Behind the beam of a panel gantry an energy chain rolls to and fro. It needs a floor to lie on and something to stop it from wandering off.

- Two of these parts, end to end, must cover 4.9 m. The folding press takes 2.5 m.
- The chain is 120 mm wide and 56 mm high. Its middle line runs 100 mm behind the beam's rear face.
- For each part the beam has four tapped M6 holes, 700 mm apart and centred on its length, 110 mm above its underside. On a welded beam they may be a millimetre or two out.
- The chain's fixed end is screwed down from below with four M6, in a pattern of 22 x 70 mm about that middle line. They stand 550 and 572 mm from the middle of one part.
- Load: about 5 kg a metre.
- 120 a year.

A floor, a back to hang it by and a lip to keep the chain in: that is one folded U. I cut it by laser from 2.5 mm DC01 and fold it twice. Each length is 2,449 mm, which fits the press and leaves a 1 mm joint between the two.

The floor is 170 mm wide. The chain then has 7.5 mm to the lip and 37.5 mm to the back, where the screw heads are. The lip is 60 mm high, so it stands as high as the chain's lower run. The back is 130 mm high and has four round holes of 12 mm, which leave an M6 screw 3 mm every way. The beam's holes may be 2 mm out lengthwise and 2 mm in height, which makes 2.8 mm aslant. Slots of 12 x 6.6 mm would leave only 0.3 mm up or down, and the tray might not go on. An M6 head can slip through a 12 mm hole, so a washer 18 mm across goes under each.

Five kilograms a metre, 100 mm out, bend the sheet at the fold with about 5 MPa. Both lengths get the four 6.6 mm holes for the chain's end, so they are one piece to stock. The tray is powder coated.

The model, in FreeCAD:

```python
"""Cable tray."""

import math

import FreeCAD as App
import Part
from FreeCAD import Vector

BEAM = (200, 350, 8)  # deep, high, wall
BEAM_FACE = -BEAM[0] / 2
TRAY = (2450, 170, 130, 60, 2.5)  # long, wide, back, lip, thick
TRAY_XS = (-915, 1535)
TRAY_SCREWS, TRAY_SCREW_Z, TRAY_HOLE = (-1050, -350, 350, 1050), 110, 12  # wide for the beam's errors; 18 mm washers under the heads
RAM_X = 1060
LINK_PITCH = 65
CHAIN_SPAN = LINK_PITCH * sum(math.sin(math.radians(a)) for a in range(30, 180, 30))
ARM_X = RAM_X - CHAIN_SPAN
X_LINK_PITCH = 80
X_LINK_TURNS = [0] * 4 + [30] * 6 + [0] * 16
X_CHAIN_Y, X_CHAIN_END_X = 200, ARM_X - 190
END_BRACKET_SCREWS = [(x, y) for x in (48, 70) for y in (-35, 35)]
X_CHAIN_START_X = X_CHAIN_END_X - X_LINK_PITCH * (len(X_LINK_TURNS) - 5 - 2 * X_LINK_TURNS.index(30))
CLEAR = {4: 4.5, 5: 5.5, 6: 6.6, 8: 9, 10: 11, 12: 13.5, 16: 17.5, 20: 22}
RIGHT = Vector(1, 0, 0)
BACK = Vector(0, 1, 0)
UP = Vector(0, 0, 1)


def folded_section(base, first, second, thick, radius):
    """Sheet on z = 0 from x = 0 to base, with a leg folded up at each end."""
    bend = radius + thick

    def line(x1, z1, x2, z2):
        return Part.LineSegment(Vector(x1, 0, z1), Vector(x2, 0, z2)).toShape()

    def arc(x, r, side):
        """A quarter bend about (x, bend), from the leg on that side down to the base."""
        d = r * math.sqrt(0.5)
        return Part.Arc(
            Vector(x + side * r, 0, bend),
            Vector(x + side * d, 0, bend - d),
            Vector(x, 0, bend - r),
        ).toShape()

    return Part.Face(Part.Wire([
        line(0, first, 0, bend),
        arc(bend, bend, -1),
        line(bend, 0, base - bend, 0),
        arc(base - bend, bend, 1),
        line(base, bend, base, second),
        line(base, second, base - thick, second),
        line(base - thick, second, base - thick, bend),
        arc(base - bend, radius, 1),
        line(base - bend, thick, bend, thick),
        arc(bend, radius, -1),
        line(thick, bend, thick, first),
        line(thick, first, 0, first),
    ]))


long, wide, back, lip, thick = TRAY
half = long / 2 - 0.5
section = folded_section(wide, back, lip, thick, thick)
tray = section.translated(BACK * -half).extrude(BACK * (2 * half))

holes = [
    Part.makeCylinder(TRAY_HOLE / 2, thick + 2, Vector(-1, y, TRAY_SCREW_Z), RIGHT)
    for y in TRAY_SCREWS
]
holes += [
    Part.makeCylinder(
        CLEAR[6] / 2,
        thick + 2,
        Vector(X_CHAIN_Y + BEAM_FACE + y, TRAY_XS[0] - X_CHAIN_START_X - x, -1),
        UP,
    )
    for x, y in END_BRACKET_SCREWS
]

result = tray.cut(holes)
Part.show(result)
```
